- Gives a small two-wheel robot car its grip on smooth floors and printed paper mats. The car steers by turning on the spot.
- Datum: wheel axis and mid-plane.
- Rim: 51.2 diameter and 13 wide, with a raised band in the middle, 53.4 diameter and 7.6 wide.
- The axle runs 32.5 above the floor, which fixes the rolling radius.
- The car's side wall lies 10.5 from the mid-plane.
- Load per wheel: 12 N at worst. Driving force at the tread: up to 1.7 N.
- Pupils fit it by hand, without glue or tools.
- Quantity: 6,000 a year.

Grip and a stretch fit both point to natural rubber, cured in a mould. The seats are 50 in diameter on a 51.2 rim, so the tyre holds by 2.4% of stretch. On the way there one bead has to pass over the 53.4 band, which takes 6.8%, and a hand can manage that. Two beads drop either side of the rim's band with 0.1 of play each and stop the tyre from creeping off sideways.

Between the beads the tyre is hollow, from the band up to radius 30. That leaves a 2.5 crown which can give a little on the floor, and it saves rubber. A loose core forms the hollow, and the warm tyre is stripped off it.

The tread is crowned and falls 1.6 toward the shoulders, so the car stands on a narrow strip and scrubs less as it spins. A 2.6 centre rib, notched only at its edges, gives smooth rolling and carries the mould's parting line. Grooves 0.9 to 1 wide cut the shoulders at 30 pitches. At 14.6 wide, the tyre clears the wall by 3.2.

CAD program (CadQuery, mm):

```python
"""Tyre."""

import math

import cadquery as cq

SIDES = (-1, 1)  # below and above the mid-plane
WHEEL_R = 32.5
TYRE_W = 15
TYRE_WALL = 2.5
TYRE_STRETCH = 0.6  # on the radius
TREAD_BLOCKS = 30
TREAD_DEPTH = 0.7
TREAD_GROOVE = 0.9
TREAD_RIB = 2.6
TREAD_SLOPE = 15
RIM_R = 25.6
RIM_W = 13
BAND_H, BAND_W = 1.1, 7.6  # raised band between the tyre's beads

seat, bead, side, inner = RIM_R - TYRE_STRETCH, BAND_W / 2 + 0.1, TYRE_W / 2, WHEEL_R - TYRE_WALL
shoulder = (WHEEL_R - 1.6, side - 0.7)
slope = math.radians(TREAD_SLOPE)
floor = cq.Plane(
    origin=(WHEEL_R - TREAD_DEPTH + 0.4, 0, 0),
    xDir=(0, 1, 0),
    normal=(math.cos(slope), 0, math.sin(slope)),
)
pitch = 360 / TREAD_BLOCKS

# a cross groove and a U-groove on each shoulder
cross_groove = cq.Workplane(floor).center(0, 0.8 + side / 2).rect(TREAD_GROOVE + 0.1, side).extrude(2)
u_groove = (
    cq.Workplane(floor)
    .center(0, 3.3 + side / 2)
    .rect(4.2, side)
    .extrude(2)
    .cut(
        cq.Workplane(floor)
        .center(0, 3.3 + TREAD_GROOVE + side / 2)
        .rect(4.2 - 2 * TREAD_GROOVE, side)
        .extrude(2)
    )
    .rotate((0, 0, 0), (0, 0, 1), pitch / 2)
)
grooves = cross_groove.union(u_groove)
grooves = grooves.union(grooves.mirror("XY"))

section = (
    cq.Sketch()
    .arc((shoulder[0], -shoulder[1]), (WHEEL_R, 0.0), shoulder)
    .arc((inner - 0.6, TYRE_WALL - side), (inner, 0.0), (inner - 0.6, side - TYRE_WALL))
)
for way in SIDES:
    points = [
        (seat, way * (RIM_W / 2 - 0.1)),
        (seat, way * bead),
        (RIM_R + BAND_H, way * bead),
        (inner - 2, way * (side - TYRE_WALL)),
        (inner - 0.6, way * (side - TYRE_WALL)),
    ]
    section = section.arc((shoulder[0], way * shoulder[1]), (inner - 1.8, way * (side - 0.2)), points[0])
    for start, end in zip(points, points[1:]):
        section = section.segment(start, end)
section = (
    section.assemble()
    .vertices(">X")
    .fillet(0.8)
    .reset()
    .push([(WHEEL_R, way * (TREAD_RIB + TREAD_GROOVE) / 2) for way in SIDES])  # grooves beside the centre rib
    .rect(2 * TREAD_DEPTH + 0.3, TREAD_GROOVE, mode="s")
    .reset()
)

tyre = cq.Workplane("XZ").placeSketch(section).revolve(360, (0, 0, 0), (0, 1, 0))
tread = cq.Compound.makeCompound(
    [
        groove.rotate(cq.Vector(0, 0, 0), cq.Vector(0, 0, 1), pitch / 4 + i * pitch)
        for i in range(TREAD_BLOCKS)
        for groove in grooves.solids().vals()
    ]
)

result = tyre.cut(cq.Workplane(obj=tread))
```
